- Turns a piston's axial motion into the radial motion of three gripper jaws, both ways. Heights run from the cam's rear face, with the jaws closed.
- Jaws at 120°, each moving 6 mm for 7.15 mm of the piston. Each ends in a steel T-hook that runs outward to the rear at 40° to the axis: head 9.5 wide and 3.05 thick, web 4 wide, sole at height 4, inner face at radius 4.5 at height 9. Gap behind the head: 3.15.
- Piston stem: 14 mm across, entering 2.5 mm from the rear. An M6 bolt comes through it, its tip at height 8.6, with 5.3 kN of preload.
- Room: a fixed cover at height 16.5, the housing's floor at −0.3. The housing needs metal round three M3 threads on a 25 mm circle, midway between the jaws.
- Piston force: 1,178 N forward, 1,086 N back.
- Greased sliding, 60 cycles a minute.
- Yearly need: 2,000.

Three hooks slide under load here, so I choose 16MnCr5, case hardened. The blank is turned, then the lobes are milled, and the slots on a tilted fixture. Grinding inside narrow T-slots would be slow, so they are milled to size: 3.2 deep for a 3.05 hook. That 0.15 mm outlasts the quench and costs 0.2 mm of lost jaw motion. Only the stem's 14 mm seat is ground, with a run-out for the wheel at its bottom.

A full disc would take the metal that the M3 threads need, so the cam has three lobes, 15 wide and 32 across. They leave 2.5 mm beside each 10 mm slot. Closing, each hook presses on its two lips with about 480 N over 22 mm², or 22 MPa.

The height is 9 mm: with 7.15 of travel it stops 0.35 short of the cover. At the top, 1.5 mm remains between the M6 thread and each slot's floor. The front is a cone parallel to the ramps, which clears the jaws.

The model, in FreeCAD:

```python
"""Cam. The floor of each T-slot pushes a jaw open, and its two lips pull it shut.

z runs forward from the gripper's rear face, with the jaws closed, so the cam's own rear face is at z = 34.
"""

import math
import FreeCAD as App
import Part
from FreeCAD import Vector

BREAK = 0.3  # broken edges
BODY_L = 52
JAW_ANGLES = (300, 180, 60)
RAMP = 40  # degrees from the axis
SLOPE = math.tan(math.radians(RAMP))
STEM_D = 14  # f7 once coated
PILOT_L = 2.5  # the stem's end stands in a ground 14 H7 bore of the cam
RUN_OUT_D, RUN_OUT_L, RUN_OUT_R = 14.5, 1.1, 0.4  # room for the wheel at the bottom of that bore
BOLT_D = 6
CAM_Z, CAM_TOP = 34, 43
CAM_D, LOBE_W, LOBE_CORNER, LOBE_ROOT = 32, 15, 3, 3.5
CAM_BASE_D, CAM_LEAD = 22, 20  # outside this flat the rear face is a cone of so many degrees, which blunts the slots' mouths
CAM_ROOM = 0.3
HOOK_T, LIP_T = 3.2, 3  # square to the ramp
HOOK_SLOT_W, WEB_SLOT_W = 10, 5
HOOK_ROOT = 0.5
ACROSS = 1 / math.cos(math.radians(RAMP))
PUSH_RAMP = 4.5
PULL_RAMP = PUSH_RAMP + HOOK_T * ACROSS
BACK_RAMP = PULL_RAMP + LIP_T * ACROSS
AXIS = Vector(0, 0, 1)


def ramp_height(radius, x):
    """The z at which the ramp that has this radius at the cam's top reaches the radius x."""
    return CAM_TOP - (x - radius) / SLOPE


def upright_edges(shape):
    return [e for e in shape.Edges if e.BoundBox.ZLength > BODY_L / 2]


def from_axis(edge):
    return math.hypot(edge.CenterOfMass.x, edge.CenterOfMass.y)


def cam_outline():
    """Three lobes, between which the body keeps metal for the cover's screws."""
    lobe = Part.makeBox(CAM_D, LOBE_W, BODY_L, Vector(0, -LOBE_W / 2, 0))
    lobes = [lobe.rotated(Vector(), AXIS, a) for a in JAW_ANGLES]
    outline = lobes[0].multiFuse(lobes[1:]).removeSplitter()
    outline = outline.common(Part.makeCylinder(CAM_D / 2, BODY_L)).removeSplitter()
    outline = outline.makeFillet(LOBE_ROOT, [e for e in upright_edges(outline) if from_axis(e) < LOBE_W])
    return outline.makeFillet(LOBE_CORNER, [e for e in upright_edges(outline) if from_axis(e) > LOBE_W])


def cam_profile():
    """The turned outside, from the rear forward; the front cone clears the jaws."""
    back, rise = BACK_RAMP - CAM_ROOM, (CAM_D - CAM_BASE_D) / 2 * math.tan(math.radians(CAM_LEAD))
    return [(CAM_BASE_D / 2, CAM_Z), (CAM_D / 2, CAM_Z + rise), (CAM_D / 2, ramp_height(back, CAM_D / 2)), (back, CAM_TOP)]


def cam_bore():
    """The seat of the stem, from its mouth to the corner of its run-out."""
    bore, end = STEM_D / 2, CAM_Z + PILOT_L
    return [
        (STEM_D / 2 + BREAK, CAM_Z), (bore, CAM_Z + BREAK), (bore, end - RUN_OUT_L),
        (RUN_OUT_D / 2, end - RUN_OUT_L / 2), (RUN_OUT_D / 2, end)]


def cam_section():
    *bore, (corner_x, corner_z) = cam_bore()
    x, z = corner_x - RUN_OUT_R, corner_z - RUN_OUT_R  # centre of the run-out's corner radius
    points = [
        (corner_x, z), *reversed(bore), *cam_profile(),
        (BOLT_D / 2, CAM_TOP), (BOLT_D / 2, CAM_Z + PILOT_L), (x, corner_z)]
    outline = Part.makePolygon([Vector(px, 0, pz) for px, pz in points])
    half = RUN_OUT_R * math.sqrt(0.5)
    corner = Part.Arc(Vector(x, 0, corner_z), Vector(x + half, 0, z + half), Vector(corner_x, 0, z))
    return Part.Face(Part.Wire(outline.Edges + [corner.toShape()]))


def ramp_plane(angle):
    """Across a T-slot at the cam's top: x sideways, y out of the slot's floor, z up the ramp."""
    turn = App.Rotation(AXIS, angle)
    tilt = App.Rotation(Vector(0, -1, 0), Vector(1, 0, SLOPE), Vector(-SLOPE, 0, 1), "ZXY")
    return App.Placement(turn.multVec(Vector(PUSH_RAMP, 0, CAM_TOP)), turn * tilt)


def t_slot():
    hook = Part.makeBox(HOOK_SLOT_W, HOOK_T, 2 * CAM_D, Vector(-HOOK_SLOT_W / 2, 0, -CAM_D))
    hook = hook.makeFillet(HOOK_ROOT, [e for e in hook.Edges if e.BoundBox.ZLength > CAM_D])
    web = Part.makeBox(WEB_SLOT_W, CAM_D, 2 * CAM_D, Vector(-WEB_SLOT_W / 2, 0, -CAM_D))
    return hook.fuse(web).removeSplitter()


cam = cam_section().revolve(Vector(), AXIS, 360)
cam = cam.common(cam_outline())
slot = t_slot()
for angle in JAW_ANGLES:
    cam = cam.cut(slot.transformed(ramp_plane(angle).toMatrix()))

result = cam.removeSplitter()
Part.show(result)
```
